- Job: cushion the end of travel of an artificial knee, so that metal never strikes metal at full bend.
- It sits on the rounded end of a metal ear: a convex cylinder of 10.5 mm radius about a pin axis, 16 mm wide.
- At the ear's outermost point, midway across its width, an M3 thread runs toward the pin axis. It goes through 4.5 mm of metal; behind that lies the pin's bush, 12 mm in outer diameter.
- At full bend a flat metal wall stands 12.4 mm from that pin axis. The wall's normal lies 50° round from the ear's outermost point.
- Two ears share the stop. At 150 N m and a lever of 22.4 mm, each takes about 3.3 kN.
- Worn under clothing, with sweat and splashes; it must be replaceable with a hand tool.
- 12,000 a year.

Between ear and wall there is 12.4 − 10.5 = 1.9 mm, and the pad has to fill it with something that gives and recovers. TPU does that, and at 12,000 a year it is moulded.

The outer face is the ear's own 10.5 mm radius, shifted outward by 3 mm. That makes a crescent 3 mm thick at the ear's tip; toward the wall, 50° round, it stands out by 3 mm × cos 50° = 1.9 mm. It reaches past 60° on both sides, so the contact lies on full material and the pad fits either way round. It is 13 mm wide on the 16 mm ear.

One countersunk M3 screw holds it at the tip, well away from the contact, with its head 0.7 mm under the surface. It is 6 mm long: it enters the ear by 3.7 mm and ends 0.8 mm short of the pin's bush, into which an 8 mm screw would run. How far the pad squeezes under 3.3 kN, and how long it lasts, has to be tested.

CAD program (FreeCAD, mm):

```python
"""Flexion stop. A crescent on the ear; drawn about the rod pin, with its screw upright."""

import math
import FreeCAD as App
import Part
from FreeCAD import Vector

EAR_R = 10.5
STOP_SHIFT = 3
STOP_W = 13
STOP_ARC = 56
STOP_SINK = 0.7

SCREW_R = 1.7
HEAD_R = 3.4

y = -STOP_W / 2
half = EAR_R - 0.6
low = EAR_R * math.cos(math.radians(STOP_ARC + 6))
inner = EAR_R * math.sin(math.radians(STOP_ARC + 6))
shoulder = STOP_SHIFT + math.sqrt(EAR_R**2 - half**2)

# Crescent between the ear and the same circle shifted up, with trimmed tips
a = Vector(-half, y, shoulder)
b = Vector(half, y, shoulder)
c = Vector(half, y, low)
d = Vector(inner, y, low)
e = Vector(-inner, y, low)
f = Vector(-half, y, low)
profile = Part.Wire([
    Part.Arc(a, Vector(0, y, EAR_R + STOP_SHIFT), b).toShape(),
    Part.LineSegment(b, c).toShape(),
    Part.LineSegment(c, d).toShape(),
    Part.Arc(d, Vector(0, y, EAR_R), e).toShape(),
    Part.LineSegment(e, f).toShape(),
    Part.LineSegment(f, a).toShape(),
])
stop = Part.Face(profile).extrude(Vector(0, STOP_W, 0))

# Countersunk screw hole, its head sunk below the crown
seat = EAR_R + STOP_SHIFT - STOP_SINK
sink_depth = HEAD_R - SCREW_R  # 90 degree countersink
stop = stop.cut(Part.makeCylinder(SCREW_R, 20, Vector(0, 0, 0)))
stop = stop.cut(Part.makeCone(SCREW_R, HEAD_R, sink_depth, Vector(0, 0, seat - sink_depth)))
stop = stop.cut(Part.makeCylinder(HEAD_R, 5, Vector(0, 0, seat)))

result = stop.removeSplitter()
Part.show(result)
```
